Moving half of a robot's wrist. Origin at the wrist centre; x runs along the tool axis, y left along the bend axis.

- Bend reducer's output: face at y = 83, twelve M4 threads on a 57 mm circle, 36 mm centring recess, 4 mm dowel.
- Tool reducer: seat at x = 112, body 74 mm across and 25.5 deep, flange 95, twelve M3 on an 84 mm circle.
- Bearing cartridge, parallel to y at x = 64.5: seat at y = −38, 28 mm spigot, four M3 on a 39 mm circle. Its mitre gear, 27 mm across, meets one on the tool axis, in grease.
- A belt case, which is the right-hand support: face at y = −46, M6 screws at x = 95, z = ±26.
- Swings ±125° round a fixed body: 34 mm radius up to y = 14, 57.5 mm from y = 31 to 71. The body's neck, 62 mm across and as cast, lies along −x when the fork stands straight.
- Peak torque 178 N m.
- 60 a year.

The fixed body fills the middle, so the torque must go round it on the left, from the bend reducer to the tool reducer's ring. The right side needs a boss for the cartridge and a pad for the belt case, which runs on a bearing of its own.

I cast it solid in A356 and machine it from five sides. The rooms inside are short bores, so a core would save little.

The left cheek is 18 mm thick, from y = 83 to 101, with the screw heads sunk 4.5 mm. For 178 N m by friction alone, each M4 carries 178/(12 x 0.0285) = 520 N, which at 0.15 needs 3.5 kN of preload.

A curved bridge leads from cheek to ring. It is relieved to x = 61 beside the reducer's 57.5 mm radius, which leaves 3.5 mm. The rounded nose starts at x = 46.5, 12.5 mm clear of the body, and the cartridge's boss at x = 38.5, 4.5 mm clear.

The swing to ±125° sets where the nose starts. From x = 44.5 it would pass the neck with only 1.4 mm. Both surfaces are rough castings, and 1 mm too much on each would make them touch. From x = 46.5 it passes with 3.1 mm, and the boss, which tapers into it, with 3.3 mm, so 1 mm is left even then.

The ring is 100 mm across, 13 mm thick round the 74 mm bore, but 9 mm where the belt case's pad cuts it flat. The cartridge's face reaches x = 91 and leaves only 1 mm over the bore's last 5 mm. The metal round that spot takes the load, but a pore in it would let grease out, so look for pores there after boring, and seal or scrap a fork that has one. The gear room is 30 mm.

CAD program (build123d, mm):

```python
"""Fork."""

import math
from bisect import bisect
from functools import cache
from itertools import accumulate
from types import SimpleNamespace as Sizes
from build123d import *

X, Y, Z = Vector(1, 0, 0), Vector(0, 1, 0), Vector(0, 0, 1)
DRAFT = 1.3
STOCK = 3  # on cast faces that are machined
LEAD_IN = 0.5
PITCH = {3: 0.5, 4: 0.7, 5: 0.8, 6: 1, 8: 1.25, 10: 1.5, 12: 1.75, 16: 2, 32: 1.5}
CLEARANCE = {3: 3.4, 4: 4.5, 5: 5.5, 6: 6.6, 8: 9, 10: 11, 12: 13.5, 16: 18}
COUNTERBORE = {3: 6.5, 4: 8, 5: 10, 6: 11, 8: 15, 10: 18}
ZERO_HOLE = (4, 5)  # diameter and depth
MOTOR_SCREWS = (45, 135, 225, 315)
BEND_REDUCER = Sizes(name="strain wave reducer 25, high-torque type, on a crossed roller bearing, sealed, input shaft 12, 80 to 1, 82 N m", grams=1950, ratio=80,
                     d=115, flange=9, pcd=102, screw=4, body=90, depth=27.5, top=17, face=21, out=76, out_pcd=57, out_screw=4, out_depth=9,
                     out_angles=range(0, 360, 30), pin=(4, 57, 15, 6), bore=0, end=12, end_z=-43, centre=36)
FLANGE_REDUCER = Sizes(name="strain wave reducer 20 on a crossed roller bearing, sealed, input shaft 8, 50 to 1, 25 N m", grams=1150, ratio=50,
                       d=95, flange=8, pcd=84, screw=3, body=74, depth=25.5, top=17, face=19, out=62, out_pcd=48, out_screw=4, out_depth=8,
                       out_angles=[22.5 + 45 * k for k in range(8)], pin=(4, 48, 180, 6), bore=0, end=8, end_z=-39, centre=28)
CASE_SCREWS = range(15, 375, 30)
GREASE = Sizes(thread=6, way=5, plug=5, sunk=0.5, outlet=(10, 8), access=18)
WRIST = Sizes(neck=(70, 62), barrel=68, right=-38, seat=62, room=52, floor=-22)
FORK = Sizes(cheek=42, outer=101, d=100, seat=112, nose=20, tip=46.5, boss=26, pad=-46, screws=((95, -26), (95, 26)))  # tip: where the nose starts, to pass the wrist's neck at 125 degrees
CARTRIDGE = Sizes(d=28, inner=-23.5, flange=48, t=4, pcd=39, spigot=30, outer=-54)
WRIST_BELT = Sizes(pitch=3, teeth=(30, 30), length=219, w=9, y=-63, land=0.38, back=0.9, tooth=1.2)
LOWER_SHAFT_X = (WRIST_BELT.length - WRIST_BELT.teeth[0] * WRIST_BELT.pitch) / 2


def polar(r, angle):
    return r * math.cos(math.radians(angle)), r * math.sin(math.radians(angle))


def facing(at, out):
    """The plane through a point that looks along out."""
    out = Vector(out).normalized()
    return Plane(at, x_dir=Y if abs(out.X) > 0.99 else X - out * out.X, z_dir=out)


def ring(plane, pcd, angles, z=0):
    return [plane.from_local_coords((*polar(pcd / 2, a), z)) for a in angles]


def outline(points):
    """A sketch through corners (x, y) or (x, y, radius)."""
    if sum(a[0] * b[1] - a[1] * b[0] for a, b in zip(points, points[1:] + points[:1])) < 0:
        points = points[::-1]
    with BuildSketch() as sketch:
        Polygon(*[p[:2] for p in points], align=None)
        for x, y, radius in (p for p in points if len(p) > 2 and p[2]):
            fillet(sketch.vertices().sort_by_distance((x, y, 0))[0], radius)
    return sketch.sketch


def corners(x0, x1, y0, y1, radius=0):
    return [(x0, y0, radius), (x1, y0, radius), (x1, y1, radius), (x0, y1, radius)]


def spin(points, plane=Plane.XY, mode=Mode.ADD):
    """Revolves corners (radius, height) about the plane's normal."""
    section = Plane(plane.origin, x_dir=plane.x_dir, z_dir=-plane.y_dir)
    return revolve(section * outline(points), Axis(plane.origin, plane.z_dir), mode=mode)


def raise_up(sketch, plane, low, high, mode=Mode.ADD, taper=0):
    """Extrudes a sketch from low to high along the plane's normal."""
    return extrude(plane.offset(low) * sketch, abs(high - low), dir=plane.z_dir * math.copysign(1, high - low), taper=taper, mode=mode)


def drafted(sketch, plane, height, draft=DRAFT):
    """A block that stands to both sides of a parting plane."""
    with BuildPart() as block:
        for way in (-1, 1):
            raise_up(sketch, plane, 0, way * height, taper=draft)
    return block.part


def end_draft(plane, x0, x1, y0, y1, height):
    """Trims the casting that is being built to a drafted block, so that its flat ends leave the sand."""
    add(drafted(outline(corners(x0, x1, y0, y1)), plane, height), mode=Mode.INTERSECT)


@cache
def disc(d, bore=0, at=(0, 0)):
    with BuildSketch() as sketch:
        with Locations(at):
            Circle(d / 2)
            if bore:
                Circle(bore / 2, mode=Mode.SUBTRACT)
    return sketch.sketch


def holes(name, out, spots, d, depth, kind="clear", sunk=None, above=0, cored=0, point=140):
    """Round features with their mouths at spots, machined from the side out.
    kind: clear, blind, tap, tap through, dowel, ream, spot (a spot face), seat (a bored fit) or room (milled; with depth 0 a facing).
    sunk: a counterbore (d, depth); above: metal that may stand over the mouth; cored: the opening that is there before; point: the angle of its drill."""
    return Sizes(name=name, out=Vector(out).normalized(), spots=[Vector(p) for p in spots], d=d, depth=depth, kind=kind, sunk=sunk, above=above, cored=cored, point=point)


def bolt_holes(name, out, spots, screw, depth, sunk=0, above=0):
    return holes(name, out, spots, CLEARANCE[screw], depth, sunk=(COUNTERBORE[screw], sunk) if sunk else None, above=above)


def zero_hole(out, at):
    """Both links of a joint have one. At the joint's zero they stand in line, and a gauge with two pins goes in"""
    return holes("zero hole H7", out, [at], *ZERO_HOLE, "dowel", above=1.5, point=118)


def clock_hole(unit, plane, z, out, through=0):
    """For the dowel in a reducer's output; the plane's normal is the reducer's axis."""
    d, pcd, angle, depth = unit.pin
    return holes("dowel hole", out, ring(plane, pcd, [angle], z), d, through or depth + 1, "ream" if through else "dowel")


def pocket(name, plane, sketch, depth, above=0, kind="pocket"):
    """A milled recess below a plane; with depth 0 a facing, and as kind "key" a keyway."""
    return Sizes(name=name, out=plane.z_dir, plane=plane, sketch=sketch, depth=depth, above=above, kind=kind)


def drill_depth(hole):
    """How deep the full diameter of the drill goes in a blind hole."""
    return hole.depth + (3 * PITCH[hole.d] if hole.kind == "tap" else 1.5)


def hole_section(hole):
    r, top = hole.d / 2, hole.above + 0.01
    points = [(0, top), (r, top)]
    if hole.sunk:
        points = [(0, top), (hole.sunk[0] / 2, top), (hole.sunk[0] / 2, -hole.sunk[1]), (r, -hole.sunk[1])]
    if hole.kind == "seat":
        points = [(0, top), (r + LEAD_IN, top), (r + LEAD_IN, 0), (r, -LEAD_IN)]
    if hole.kind in ("tap", "dowel"):
        core = r - (PITCH[hole.d] / 2 if hole.kind == "tap" else 0.03)
        return points + [(r, -hole.depth), (core, -hole.depth), (core, -drill_depth(hole)), (0, -drill_depth(hole) - core / math.tan(math.radians(hole.point / 2)))]
    return points + [(r, -hole.depth), (0, -hole.depth - r * math.tan(math.radians(31)) * (hole.kind == "blind"))]


@cache
def cutter(section):
    with BuildPart() as tool:
        spin(list(section))
    return tool.part


def machine(features):
    """Takes holes and pockets out of the piece that is being built."""
    for feature in features.values():
        if hasattr(feature, "sketch"):
            raise_up(feature.sketch, feature.plane, -feature.depth, feature.above + 0.01, Mode.SUBTRACT)
        else:
            add([facing(p, feature.out).location * cutter(tuple(hole_section(feature))) for p in feature.spots], mode=Mode.SUBTRACT)


def section(x, y0, y1, half, n):
    """A cast section across x, from y0 to y1 and half high to each side of the parting, with draft. n: 2 an ellipse, 8 nearly square."""
    y, width, lean, edges = (y0 + y1) / 2, (y1 - y0) / 2, math.tan(math.radians(DRAFT)) * half * min(n - 2, 1), []
    for high in (half, -half):
        turns = [k * math.pi / 400 for k in range(401)]
        rise = [abs(math.sin(t)) ** (2 / n) if 0 < k < 400 else 0 for k, t in enumerate(turns)]
        fine = [Vector(x, y + (width - lean * r) * math.copysign(abs(math.cos(t)) ** (2 / n), math.cos(t)), high * r) for t, r in zip(turns, rise)]
        run = [0, *accumulate((b - a).length for a, b in zip(fine, fine[1:]))]
        spots = [(bisect(run, s := run[-1] * k / 16) - 1, s) for k in range(1, 16)]
        points = [fine[0], *(fine[i] + (fine[i + 1] - fine[i]) * ((s - run[i]) / (run[i + 1] - run[i])) for i, s in spots), fine[-1]]
        ways = [Vector(0, -lean, way * high).normalized() * (run[-1] / 16) for way in (1, -1)]
        edges.append(Edge.make_spline(points, ways, parameters=list(range(17)), scale=False))
    return Wire(edges)


def limb(rows, plane, wall=0, count=18):
    """A smooth solid through rows of section(), taken at even steps so that it doesn't bulge; with wall, the room inside it."""
    rates = [[(v - u) / (b[0] - a[0]) for u, v in zip(a, b)] for a, b in zip(rows, rows[1:])]
    slopes = [rates[0], *([2 * p * q / (p + q) if p * q > 0 else 0 for p, q in zip(a, b)] for a, b in zip(rates, rates[1:])), rates[-1]]
    wires = []
    for i in range(count):
        x = rows[0][0] + (rows[-1][0] - rows[0][0]) * i / (count - 1)
        k = min(bisect([r[0] for r in rows], x), len(rows) - 1) - 1
        h = rows[k + 1][0] - rows[k][0]
        t = (x - rows[k][0]) / h
        _, y0, y1, half, n = [(1 + 2 * t) * (1 - t) ** 2 * a + t * (1 - t) ** 2 * h * p + t * t * (3 - 2 * t) * b + t * t * (t - 1) * h * q
                              for a, b, p, q in zip(rows[k], rows[k + 1], slopes[k], slopes[k + 1])]
        wires.append(plane * section(x, y0 + wall, y1 - wall, half - wall, n))
    return Solid.make_loft(wires)


SIDE = Plane.XZ  # sketches in x and z, raised toward -y
ABOUT_X, ABOUT_Y = facing((0, 0, 0), X), facing((0, 0, 0), Y)
CHEEK_INNER = WRIST.seat + BEND_REDUCER.face


def cartridge_seat(x, depth):
    seat = facing((x, WRIST.right, 0), Y)
    return dict(cartridge=holes("cartridge bore H7", -Y, [seat.origin], CARTRIDGE.d, depth, "seat"),
                cartridge_screws=holes("cartridge threads", -Y, ring(seat, CARTRIDGE.pcd, MOTOR_SCREWS), 3, 7, "tap"))


FLANGE_SEAT = facing((FORK.seat, 0, 0), X)
FORK_BRIDGE = [(22, -108, -78, 33, 3), (45, -108, -72, 35, 3), (65, -103, -63, 32, 3), (85, -90, -52, 29, 3), (FORK.outer + 3, -76, -44, 25, 3)]
FORK_CUTS = dict(
    face=holes("reducer face", X, [FLANGE_SEAT.origin], FORK.d + 6, 0, "room", above=7),
    pilot=holes("reducer bore H7", X, [FLANGE_SEAT.origin], FLANGE_REDUCER.body, FLANGE_REDUCER.depth + 0.5, "seat"),
    room=holes("gear room", X, [(FORK.seat - FLANGE_REDUCER.depth - 0.5, 0, 0)], 30, 16, "room"),
    case=holes("reducer threads", X, ring(FLANGE_SEAT, FLANGE_REDUCER.pcd, CASE_SCREWS), FLANGE_REDUCER.screw, 8, "tap"),
    pad=pocket("belt case pad", SIDE.offset(-FORK.pad), outline(corners(60, 130, -55, 55, 11)), 0, above=6),
    cartridge_face=holes("cartridge face", -Y, [(LOWER_SHAFT_X, WRIST.right, 0)], 2 * FORK.boss + 1, 0, "room", above=9),
    **cartridge_seat(LOWER_SHAFT_X, 32),
    belt_case=holes("belt case threads", -Y, [(x, FORK.pad, z) for x, z in FORK.screws], 6, 11, "tap"),
    outer=pocket("cheek", facing((0, FORK.outer, 0), Y), outline(corners(-60, 100, -60, 60, 26)), 0, above=6),
    plug=holes("pilot bore H7", Y, [(0, FORK.outer, 0)], BEND_REDUCER.centre, FORK.outer - CHEEK_INNER + 5, "seat"),
    screws=bolt_holes("output screw holes", Y, ring(ABOUT_Y, BEND_REDUCER.out_pcd, BEND_REDUCER.out_angles, FORK.outer), 4, FORK.outer - CHEEK_INNER + 5, sunk=4.5),
    clock=clock_hole(BEND_REDUCER, ABOUT_Y, FORK.outer, Y, FORK.outer - CHEEK_INNER + 5),
    grease=holes("grease hole", Z, [(LOWER_SHAFT_X, -16, 21.5)], GREASE.thread, 9, "tap through", above=3.5),
    bend_zero=zero_hole(Z, (0, (CHEEK_INNER + FORK.outer) / 2, FORK.cheek)), flange_zero=zero_hole(Z, (FORK.seat - 10, 0, FORK.d / 2)),
    inner=pocket("cheek, inner face", facing((-FORK.cheek - 1, 0, 0), -X), outline(corners(CHEEK_INNER - 24, CHEEK_INNER, -58, 58, 10.5)), 2 * FORK.cheek + 2),
    relief=pocket("room for the bend reducer", facing((FORK.cheek + 1, 0, 0), -X), outline(corners(CHEEK_INNER - 23, CHEEK_INNER - 1, -57, 57, 10.5)), 18))


@cache
def fork_casting():
    r, x = FORK.d / 2, LOWER_SHAFT_X
    with BuildSketch() as cheek:
        add(disc(2 * FORK.cheek))
        add(outline([(10, -40.5), (66, -23), (66, 23), (10, 40.5)]))
    with BuildPart() as fork:
        spin([(0, FORK.tip), (FORK.nose, FORK.tip, FORK.nose - 1), (FORK.nose, x + 3), (r, x + 22, 14), (r, FORK.seat + 9), (0, FORK.seat + 9)], ABOUT_X)
        add(fork_boss())
        add(drafted(outline(corners(86, 107, FORK.pad - 3.5, -15)), Plane.XY, 35))
        add(limb(FORK_BRIDGE, Plane((0, 0, 0), x_dir=Y, z_dir=Z), count=10))
        add(fork_cheek(cheek.sketch))
        end_draft(Plane.XY, -100, FORK.seat + 4, -100, FORK.outer + STOCK - 0.2, r + 1)
    return fork.part


def fork_boss():
    with BuildPart() as boss:
        spin([(0, WRIST.right - 9), (FORK.boss, WRIST.right - 9), (FORK.boss, -26, 10), (FORK.nose - 3, -2), (0, -2)], facing((LOWER_SHAFT_X, 0, 0), Y))  # it ends inside the nose
        end_draft(Plane.XY, 0, FORK.seat, WRIST.right - STOCK, 10, FORK.boss + 1)
    return boss.part


def fork_cheek(sketch):
    with BuildPart() as cheek:
        add(drafted(outline(corners(-60, 80, CHEEK_INNER - STOCK, FORK.outer + STOCK)), Plane.XY, FORK.cheek + 1))
        raise_up(sketch, SIDE, 5 - CHEEK_INNER, -FORK.outer - 5, Mode.INTERSECT)
    return cheek.part


with BuildPart() as fork:
    add(fork_casting())
    machine(FORK_CUTS)

result = fork.part
```
